A motor's speed controller rides on top of a drone's arm, in the propeller's wash, and needs a case that cools and shields it. Datum: the arm's axis at the case's inner end.

- The arm is a 35 mm round tube.
- The potted controller is 78 mm long, 29 mm wide and 15.3 mm high. Its heat spreader, 72 x 26 mm, is on top. Two capacitors hang in the middle, 20.4 mm wide together.
- Leads pass down into the tube through 13 mm bushes, 14 and 70 mm from the datum.
- An end cap closes each end, 84 mm apart, and carries the case. Each has two M3 screws, 14.3 mm to each side and 28 mm above the axis.
- The controller passes 18 A in hover and 72 A for seconds.
- Rain, mist and a daily rinse.
- 1,200 a year.

Cooling fins, a tube-shaped underside and screw lands can all run the length of the case, so one extruded 6063 section does the work. It is sawn to 84 mm, then drilled and tapped; at 1,200 a year the die is soon paid for.

The case is 36 mm wide with 1.6 mm walls. The flat roof is 40 mm above the arm's axis, so the heat spreader bonds to its inside. Nine fins, 3 mm high, stand right above it; the first 28 mm of roof is milled plain. Two small ribs run along each side.

Three flats underneath follow the tube. They clear it by 0.5 mm, so that the end caps set the position, not the case. An extruded section of this size varies by about 0.2 mm, so with a gap of only 0.1 mm some cases would bear on the tube. The capacitors still hang 3.5 mm above the floor.

Thick lands inside each wall take the M3 threads, 9 mm deep. They leave 22.8 mm between them for the capacitors, and lie below the board, so the controller slides in from an end. Two 13 mm holes in the floor take the lead bushes.

The part in build123d (millimetres):

```python
"""Controller housing."""

from build123d import *

def flip(point):
    return (-point[0], *point[1:])


def both_sides(half):
    """An outline from its right half."""
    return [*half, *(flip(p) for p in half[::-1] if p[0])]


UP = (Align.CENTER, Align.CENTER, Align.MIN)
TUBE_D = 35
LEAD_XS = (-128, -72)
LEAD_D = 13
BOX_FROM = -142
BOX_L = 84
PORT = (14.3, 28)
PORT_TAP = 9
BOX_FLOOR, BOX_ROOF, BOX_WALL, BOX_W, FINS, FIN = TUBE_D / 2 + 0.5, 40, 1.6, 18, 9, (1.3, 3, 3.3)  # fin: width, height, pitch
BOX_OUTSIDE = [(5, BOX_FLOOR), (11.5, 14.1), (13, 14.1), (BOX_W, 19), (BOX_W, BOX_ROOF - 3), (BOX_W - 3, BOX_ROOF)]  # the three flats underneath clear the tube by 0.5
BOX_PAD, BOX_RIB, BOX_RIB_ZS = 28, (1, 1.6), (23, 34)  # plain length of the roof at the inner end; ribs along each side: depth, height
BOX_INSIDE = [(5.5, BOX_FLOOR + BOX_WALL), (12.2, 15.9), (BOX_W - BOX_WALL, 19.8), (BOX_W - BOX_WALL, PORT[1] - 3), (11.4, PORT[1] - 3), (11.4, PORT[1] + 3),
              (BOX_W - BOX_WALL, PORT[1] + 3), (BOX_W - BOX_WALL, BOX_ROOF - 3.7), (BOX_W - 3.7, BOX_ROOF - BOX_WALL)]


def box_section():
    with BuildSketch(Plane.YZ, mode=Mode.PRIVATE) as section:
        Polygon(*both_sides(BOX_OUTSIDE), align=None)
        Polygon(*both_sides(BOX_INSIDE), align=None, mode=Mode.SUBTRACT)
        with Locations((0, BOX_ROOF + FIN[1] / 2)):
            with GridLocations(FIN[2], 0, FINS, 1):
                Rectangle(*FIN[:2])
        with Locations(*((side * (BOX_W + BOX_RIB[0] / 2), z) for side in (1, -1) for z in BOX_RIB_ZS)):
            Rectangle(*BOX_RIB)
    return section.sketch


with BuildPart() as housing:
    extrude(box_section(), BOX_L, dir=(1, 0, 0))
    with Locations((0, 0, BOX_ROOF)):
        Box(2 * BOX_PAD, 2 * BOX_W, FIN[1], align=UP, mode=Mode.SUBTRACT)
    with Locations(*(Location((x, y, PORT[1]), (0, 90, 0)) for x in (0, BOX_L) for y in (PORT[0], -PORT[0]))):
        Cylinder(1.5, 2 * PORT_TAP, mode=Mode.SUBTRACT)
    with Locations(*((x - BOX_FROM, 0) for x in LEAD_XS)):
        Cylinder(LEAD_D / 2, PORT[1] - 5, align=UP, mode=Mode.SUBTRACT)

result = housing.part
```
